A robot's wrist swings in a fork. On one side this part fixes the wrist reducer's output to the fork's cheek, and carries the shaft that drives the reducer. Distances run outwards from the fork's middle, in mm.

- Cheek: a 60 H7 bore from 59 to 68, an outer seat face at 68, and six M4 threads on a 71 circle.
- Reducer output: its face at 54, a 30 bore 2.5 deep, and six M4 threads on a 46 circle. The screws go in from outside.
- Two 608 bearings (8 × 22 × 7) from 60 to 67 and from 73 to 80.
- The belt pulley is hollow, 32 inside. Its rim, 54 across, starts at 73.5 and its web at 80.5.
- 56 N m peak between reducer and cheek.
- 800 a year.

All the seats share one axis, so the part is turned. C45 lets a thin flange hold screws and bearings.

A 60 mm body fills the cheek's bore, and a 2 mm pilot centres it in the reducer's output. An 80 mm flange, 3 mm thick, lies on the cheek. Outside it a 29 mm nose reaches into the hollow pulley, 1.5 mm clear all round, so the outer bearing stands under the belt. The nose ends at 79.5, 1 mm short of the web.

The bearings sit in 22 mm seats on either side of a 19.5 mm shoulder, 6 mm long.

The reducer's screws lie under the pulley's rim. On the flange their 4 mm heads would reach 75 and hit it at 73.5, so they are sunk 5 mm. At about 6.5 kN each, friction holds 6 × 6.5 kN × 0.15 × 23 mm = 135 N m, against 56.

The part in OpenSCAD (millimetres):

```openscad
// Bend trunnion.

$fn = 180;

LEAD = 0.5;  // lead-in chamfer of seats and spigots
PLAY = 0.04;  // comes off a spigot
CLEAR_M4 = 4.5;

PAD_FACE = 68;
PULLEY_Y = 73;
BEND_TRUNNION_D = 60;
BEND_TRUNNION_FLANGE = 80;
BEND_TRUNNION_CIRCLE = 71;
SMALL_BEARING = [8, 22, 7];  // 608-2RS
SMALL_SEAT = SMALL_BEARING[1] - 0.008;
TWIST_MODULE = 1;
TWIST_TEETH = 68;
TWIST_PINION_TEETH = 18;
MITRE_BACK = 17;
TWIST_Y = TWIST_MODULE * (TWIST_TEETH + TWIST_PINION_TEETH) / 2;
BEND_OUT = -54;
BEND_OUT_CIRCLE = 46;
BEND_PILOT = 30;

BEARING_Y = [TWIST_Y + MITRE_BACK, PULLEY_Y];
NOSE_D = 29;
BELL_HUB = BEARING_Y[1] + SMALL_BEARING[2];
TRUNNION_END = BELL_HUB - 0.5;
BEND_FLANGE_END = PAD_FACE + 3;
TRUNNION_HEADS = 66;
BEND_BORE = [
    [SMALL_SEAT, BEARING_Y[0] + SMALL_BEARING[2]],
    [SMALL_BEARING[1] - 2.5, BEARING_Y[1]],
    [SMALL_SEAT, TRUNNION_END]
];
eps = 0.2;

// Points [d, z] along steps [d, to z] of a turned face, each outer corner chamfered.
function stepped(start, steps, inside = false, chamfer = LEAD) =
    let (s = inside ? -1 : 1, last = len(steps) - 1)
    [for (k = [0 : last])
        let (
            d = steps[k][0],
            z = k > 0 ? steps[k - 1][1] : start,
            end = steps[k][1],
            before = k > 0 ? min(chamfer, s * (d - steps[k - 1][0]) / 2) : chamfer,
            after = k < last ? min(chamfer, s * (d - steps[k + 1][0]) / 2) : chamfer
        )
        each concat(
            before > 0 ? [[d - 2 * s * before, z], [d, z + before]] : [[d, z]],
            after > 0 ? [[d, end - after], [d - 2 * s * after, end]] : [[d, end]]
        )
    ];

// A solid of revolution between two faces, both as points [d, z], z rising.
module turned(outside, inside) {
    points = concat(outside, [for (k = [len(inside) - 1 : -1 : 0]) inside[k]]);
    rotate_extrude()
        polygon([for (p = points) [p[0] / 2, p[1]]]);
}

// Holes on a circle, down from the flange's end.
module drill_ring(circle_d, count, d, depth) {
    for (k = [0 : count - 1])
        rotate([0, 0, (180 + 360 * k) / count])
            translate([circle_d / 2, 0, BEND_FLANGE_END - depth])
                cylinder(d = d, h = depth + eps);
}

difference() {
    turned(
        stepped(-BEND_OUT - 2, [
            [BEND_PILOT - PLAY, -BEND_OUT],
            [BEND_TRUNNION_D - PLAY, PAD_FACE],
            [BEND_TRUNNION_FLANGE, BEND_FLANGE_END],
            [NOSE_D, TRUNNION_END]
        ]),
        stepped(-BEND_OUT - 2, BEND_BORE, true, 0.3)
    );

    // cheek screws
    drill_ring(BEND_TRUNNION_CIRCLE, 6, CLEAR_M4, 4);

    // output screws
    drill_ring(BEND_OUT_CIRCLE, 6, CLEAR_M4, BEND_FLANGE_END + BEND_OUT + 1);

    // screw heads
    drill_ring(BEND_OUT_CIRCLE, 6, 8, BEND_FLANGE_END - TRUNNION_HEADS);
}
```
